Background: a laser scanner watches the floor ahead of an indoor robot. It must sit above the nose cover, yet be carried by the metal deck below.

Requirements, from the scanner's vertical centre line and the deck's top:
- Hold the scanner's underside 41.5 mm above the deck. It is 100 × 100 mm and weighs 0.85 kg.
- Scanner threads: M4 at x = ±24, y = ±20, screwed from below.
- Deck threads: M4 at x = ±57, y = ±20.
- Pass the scanner's leads through a grommet for a 22 mm hole, on the centre line.
- Pass through a notch in the cover: 84 mm wide, its front edge 34 mm ahead of the centre line, front corners R8.
- Let the scanner be bolted on first, on the bench.
- Braking at 2.5 m/s²; 100 a year.

A bridge with two feet does this in one piece: 2 mm galvanised steel, laser-cut and folded four times. A milled block would waste most of its metal, and pillars would be more pieces to line up.

The legs are 80 mm apart over their outsides, which leaves 2 mm to the notch on each side. The bridge is 60 mm deep, so its front edge stays 4 mm behind the notch's edge. The gap is least at the notch's R8 corners, where the bridge's square corners clear by 8 − √(6² + 4²) = 0.8 mm.

The feet turn outward. Their screws sit 7 mm beyond the scanner's sides, so a key reaches them from above with the scanner already on. The open front and back let a key reach the four scanner screws underneath.

The load is small: 0.85 × 9.81 = 8.3 N of weight and 2 N in braking. All holes, including the 22 mm one for the grommet, are cut flat before folding.

CAD program (CadQuery, mm):

```python
"""Scanner stand.

y points to the rear, z up; the origin lies 110 mm behind the scanner's centre line and 292 mm below the deck's top.
"""

import cadquery as cq

SEAM_GAP = 0.5
WAIST_Z = 333
SCANNER_Y = -110
PLATE_T = 8
UPPER_Z = 284
UPPER_TOP = UPPER_Z + PLATE_T
SCANNER_WAY_D = 22
PANEL_T = 2
STAND_FEET = [(a * 57, SCANNER_Y + b * 20) for a in (1, -1) for b in (1, -1)]
SCANNER_HOLES = [(a * 24, b * 20) for a in (1, -1) for b in (1, -1)]
CLEAR = {3: 3.4, 4: 4.5, 5: 5.5, 6: 6.6, 8: 9}

DECK_Z = WAIST_Z + SEAM_GAP


def bends(part, corners, r):
    """Rounds the bend edges along y at the corners (x, z), on both sides of the stand."""
    return (
        part.edges("|Y")
        .filter(
            lambda e: any(
                abs(abs(e.Center().x) - x) < 0.01 and abs(e.Center().z - z) < 0.01
                for x, z in corners
            )
        )
        .fillet(r)
    )


def make_scanner_stand():
    under = DECK_Z - PANEL_T
    flange_top = UPPER_TOP + PANEL_T
    part = (
        cq.Workplane("XZ", origin=(0, SCANNER_Y + 30, 0))
        .polyline([
            (-66, UPPER_TOP), (-38, UPPER_TOP), (-38, under),
            (38, under), (38, UPPER_TOP), (66, UPPER_TOP),
            (66, flange_top), (40, flange_top), (40, DECK_Z),
            (-40, DECK_Z), (-40, flange_top), (-66, flange_top),
        ])
        .close()
        .extrude(60)
    )
    part = bends(part, [(38, under), (40, flange_top)], PANEL_T)
    part = bends(part, [(38, UPPER_TOP), (40, DECK_Z)], 2 * PANEL_T)
    return (
        part.copyWorkplane(cq.Workplane("XY", origin=(0, 0, DECK_Z)))
        .pushPoints(STAND_FEET + [(a, SCANNER_Y + b) for a, b in SCANNER_HOLES])
        .hole(CLEAR[4])
        .pushPoints([(0, SCANNER_Y)])
        .hole(SCANNER_WAY_D)
    )


result = make_scanner_stand()
```
